Water and moist nitrogen run out of a wafer dryer's bowl through a hole in its 316L back wall. Your part takes them to a drain box that is fixed to the frame, while the bowl swings up to 2 mm on rubber mounts.

Datum is the hole's centre on the wall's rear face. The hole is 28.55 mm across and points backward, 10° below level. The box's axis is vertical, 72 to the left and 192.6 behind. Its rubber grommet fits a 31.75 mm tube and lies 93 to 104 below the datum; the box's floor is at least 144 below.

A 12 mm motor plate stands 86 behind the wall and parallel to it. It blocks everything to the right of a line 5 mm left of the datum.

Flow is up to 8 L/min of deionised water or 200 L/min of warm gas. Nothing may collect on the way, and nothing may rust. We need 200 a year.

A single bent tube has no joint in which water could stay. It is 316L, so it can be welded to the bowl's back wall and electropolished with it. The size is 31.75 x 1.6 mm: the outside fits the grommet, and the 28.55 mm bore continues the hole without a step. At 200 L/min the gas moves at 3,333 cm³/s / 6.4 cm² = 5.2 m/s.

Run straight back, the tube would hit the motor plate. After 12 mm it therefore turns 23° to the left and passes beside the plate. That run still falls by about 9°, so it drains by itself. A second bend then turns the tube straight down into the box.

The corner of the first bend (`DRAIN_KNEE`) lies 25 mm behind the wall. The tube clears the motor plate's edge by 3.2 mm: its axis passes the near corner at 19.1 mm, and its radius is 15.9 mm. With the bend's corner at 35 mm the gap would be only 0.4 mm, and half a degree too little in that bend would use it up.

Both bends have a centreline radius of 64 mm, twice the diameter, and are drawn over a mandrel that keeps the bore round.

The end hangs free, 24 mm below the grommet and at least 16 mm above the floor. Only rubber touches it there, so the bowl can swing.

CAD program (build123d, mm):

```python
"""Drain tube."""

import math
from build123d import *

DRAIN_X = -72
DRAIN_Y = 358
TILT, AXIS_Y, AXIS_Z = 10, -21, 1070.5
HEAD = Pos(0, AXIS_Y, AXIS_Z) * Rot(90 - TILT, 0, 0)
PLATE_T = 4
BOWL_BACK = -206
TROUGH_R, TROUGH_Y = 18, -114
DRAIN_D, DRAIN_WALL, DRAIN_BEND, DRAIN_END = 31.75, 1.6, 64, 790
OUTLET_Y = TROUGH_Y - TROUGH_R + DRAIN_D / 2 - DRAIN_WALL
Z = Vector(0, 0, 1)


def tan(degrees):
    return math.tan(math.radians(degrees))


def spot(frame, x=0, y=0, z=0):
    """A point of a module's frame, in the machine's frame."""
    return (frame * Pos(x, y, z)).position


def way(frame, direction):
    return spot(frame, *direction) - spot(frame)


DRAIN_START = spot(HEAD, 0, OUTLET_Y, BOWL_BACK - PLATE_T)
DRAIN_KNEE = DRAIN_START + way(HEAD, -Z) * 25  # so near the wall that the tube clears the motor plate by 3.2
DRAIN_PATH = [DRAIN_START, DRAIN_KNEE, (DRAIN_X, DRAIN_Y, DRAIN_KNEE.Z - (DRAIN_Y - DRAIN_KNEE.Y) * tan(TILT)), (DRAIN_X, DRAIN_Y, DRAIN_END)]
points = DRAIN_PATH
radius = DRAIN_BEND
outside = DRAIN_D
bore = DRAIN_D - 2 * DRAIN_WALL

points = [Vector(p) - Vector(points[0]) for p in points]
with BuildPart() as part:
    with BuildLine() as path:
        FilletPolyline(*points, radius=radius)
    with BuildSketch(Plane(origin=points[0], z_dir=points[1])):
        Circle(outside / 2)
        if bore:
            Circle(bore / 2, mode=Mode.SUBTRACT)
    sweep(path=path.wire())

result = part.part
```
